- Receives the four innermost arm screws at the hub of a racing quadcopter, on top of the lower deck.
- Screw axes: (±6.4, ±4.9) mm from the hub centre. M3, coming from below, ending 4 mm above the deck's top face.
- The deck is 2 mm thick with a 4.5 mm hole at each axis.
- A bad landing adds about 240 N to each screw, over the pull of tightening to 0.9 N m.
- Circuit boards sit 8.5 mm or more above the deck and stay in place while arms are changed, so no tool can reach this piece.
- The frame is weighed to the gram and lands on wet grass.
- 3,000 a year, without moulds.

Four loose nuts would each need stopping from turning; joined in one piece, they stop each other. The piece is milled from 6061-T6 flat bar, tapped, tumbled and black anodised.

Each screw has a round lobe, 6.4 mm across, which leaves 1.7 mm of metal round an M3 thread. A 10 x 7.6 mm web joins the lobes, and the corners between them have a 1.6 mm radius that an end mill can cut. Metal outside the lobes would only add weight.

The body is 4.5 mm high, so the screws end 0.5 mm below its top and the boards stay well clear. Under each lobe a spigot, 4.54 mm across and 1.8 mm long, presses into the deck. It keeps the nut in place with all four screws out, and it carries the thread downward, so each screw has 5.8 mm of engagement.

CAD program (FreeCAD, mm):

```python
"""Centre nut. The nut of the four inner arm screws."""

import math

import FreeCAD as App
import Part
from FreeCAD import Vector

M3 = 3
INNER_HOLE = (6.4, 4.9)
NUT_W, NUT_H = 6.4, 4.5
NUT_WEB, NUT_CROTCH = (10, 7.6), 1.6  # between the centre nut's lobes
THREAD_LEAD = 0.2  # countersink at the mouth of each thread
SPIGOT_HOLE, SPIGOT_PRESS, SPIGOT_L, SPIGOT_LEAD = 4.5, 0.04, 1.8, 0.3
SPIGOT_D = SPIGOT_HOLE + SPIGOT_PRESS


def four_corners(x, y):
    return [(x, y), (-x, y), (-x, -y), (x, -y)]


def rims(shape, diameter):
    return [e for e in shape.Edges if isinstance(e.Curve, Part.Circle) and abs(2 * e.Curve.Radius - diameter) < 0.01]


def crotch(centre, foot, lobe):
    """Three points of the fillet arc from its foot on the web to the lobe."""
    joint = centre + (lobe - centre) * (NUT_CROTCH / (NUT_CROTCH + NUT_W / 2))
    middle = centre + ((foot - centre) + (joint - centre)).normalize() * NUT_CROTCH
    return [foot, middle, joint]


def outline():
    lobe = Vector(*INNER_HOLE, 0)
    web_x, web_y = NUT_WEB[0] / 2, NUT_WEB[1] / 2
    reach = NUT_W / 2 + NUT_CROTCH  # from lobe centre to fillet centre
    foot_x = lobe.x - math.sqrt(reach**2 - (web_y + NUT_CROTCH - lobe.y) ** 2)
    foot_y = lobe.y - math.sqrt(reach**2 - (web_x + NUT_CROTCH - lobe.x) ** 2)

    # one corner, counterclockwise: fillet, lobe, fillet
    side = crotch(Vector(web_x + NUT_CROTCH, foot_y, 0), Vector(web_x, foot_y, 0), lobe)
    upper = crotch(Vector(foot_x, web_y + NUT_CROTCH, 0), Vector(foot_x, web_y, 0), lobe)
    tip = lobe + Vector(lobe).normalize() * (NUT_W / 2)
    corner = side + [tip] + upper[::-1]

    # mirrored corners run the other way
    paths = []
    for sx, sy in four_corners(1, 1):
        path = [Vector(sx * p.x, sy * p.y, 0) for p in corner]
        paths.append(path if sx * sy > 0 else path[::-1])

    edges = []
    for path, following in zip(paths, paths[1:] + paths[:1]):
        for i in (0, 2, 4):
            edges.append(Part.Arc(path[i], path[i + 1], path[i + 2]).toShape())
        edges.append(Part.makeLine(path[-1], following[0]))
    return Part.Face(Part.Wire(edges))


nut = outline().extrude(Vector(0, 0, NUT_H))
corners = four_corners(*INNER_HOLE)
spigots = [Part.makeCylinder(SPIGOT_D / 2, SPIGOT_L, Vector(x, y, -SPIGOT_L)) for x, y in corners]
holes = [Part.makeCylinder(M3 / 2, NUT_H + SPIGOT_L + 2, Vector(x, y, -SPIGOT_L - 1)) for x, y in corners]
nut = nut.multiFuse(spigots).removeSplitter()
nut = nut.cut(holes)
nut = nut.makeChamfer(SPIGOT_LEAD, [e for e in rims(nut, SPIGOT_D) if e.CenterOfMass.z < -SPIGOT_L / 2])
nut = nut.makeChamfer(THREAD_LEAD, rims(nut, M3))

result = nut
Part.show(result)
```
